- Rides loose on a hoist's load chain and cushions the ends of the lift. Two of the three push a disc against the limit lever before anything hard meets; the one on the fixed fall has no disc.
- Chain: links 26.4 mm wide, each turned 90° to the next, running freely through the spring.
- Two stand on the hook block, on falls 78 mm apart. The openings there reach 15.4 mm from the chain's centre.
- The third stands on the stop at the slack end, and drops past a bag's steel rim 20.5 mm from the chain's centre. The cloth inside the rim can give.
- The lever trips at about 30 N. After that the spring must give at least 40 mm more.
- It must stand being pressed solid without taking a set.
- Free length up to 120 mm.
- Damp, dusty workshops; the chain is oiled.
- 9,000 a year in all.

Chain and bag rim leave a narrow ring. A 38 mm coil of 3.5 mm wire has 31 mm inside, which clears the links by 2.3 mm a side and stands just outside the block's openings. Outside, it misses the steel rim by 1.5 mm.

Nine working coils give 81,500 × 3.5⁴ / (8 × 34.5³ × 9) = 4.1 N/mm. The lever trips after about 7 mm. From 107.5 mm free the spring closes to about 38 mm, so some 62 mm of travel remain. Solid, it carries about 290 N at roughly 680 MPa, which spring steel stands.

Each end has two thirds of a turn laid flat and ground, so the spring stands upright on the block and the disc lies square on it. It is coiled from wire and coated black.

CAD program (FreeCAD, mm):

```python
"""Buffer spring."""

import FreeCAD as App
import Part
from FreeCAD import Vector
from math import cos, radians, sin

BUFFER_D = 38
BUFFER_WIRE = 3.5
BUFFER_L = 107.5
BUFFER_COILS = 9
BUFFER_START, BUFFER_END = 60, 240  # the angle at which the wire starts, and that of each flat end


def bent_wire(d, points, spans):
    curve = Part.BSplineCurve()
    curve.interpolate(points)
    path = curve.toShape()
    inner = [path.getParameterByLength(path.Length * k / spans) for k in range(1, spans)]
    stops = [path.FirstParameter] + inner + [path.LastParameter]
    spine = Part.Wire([curve.toShape(a, b) for a, b in zip(stops, stops[1:])])
    start = path.FirstParameter
    profile = Part.Wire([Part.makeCircle(d / 2, path.valueAt(start), path.tangentAt(start))])
    return spine.makePipeShell([profile], True, False)


BUFFER_FOOT = BUFFER_WIRE / 2 - 0.35
BUFFER_PITCH = (BUFFER_L - 2 * BUFFER_FOOT) / BUFFER_COILS


def coil_point(angle):
    r = (BUFFER_D - BUFFER_WIRE) / 2
    turn = radians(angle + BUFFER_START)
    height = BUFFER_FOOT + BUFFER_PITCH * min(max(angle - BUFFER_END, 0) / 360, BUFFER_COILS)
    return Vector(r * cos(turn), r * sin(turn), height)


angles = range(0, 360 * BUFFER_COILS + 2 * BUFFER_END + 1, 30)
spring = bent_wire(BUFFER_WIRE, [coil_point(angle) for angle in angles], BUFFER_COILS + 2)

# its ends lie flat, and are ground
result = spring.common(Part.makeBox(2 * BUFFER_D, 2 * BUFFER_D, BUFFER_L, Vector(-BUFFER_D, -BUFFER_D, 0)))
Part.show(result)
```
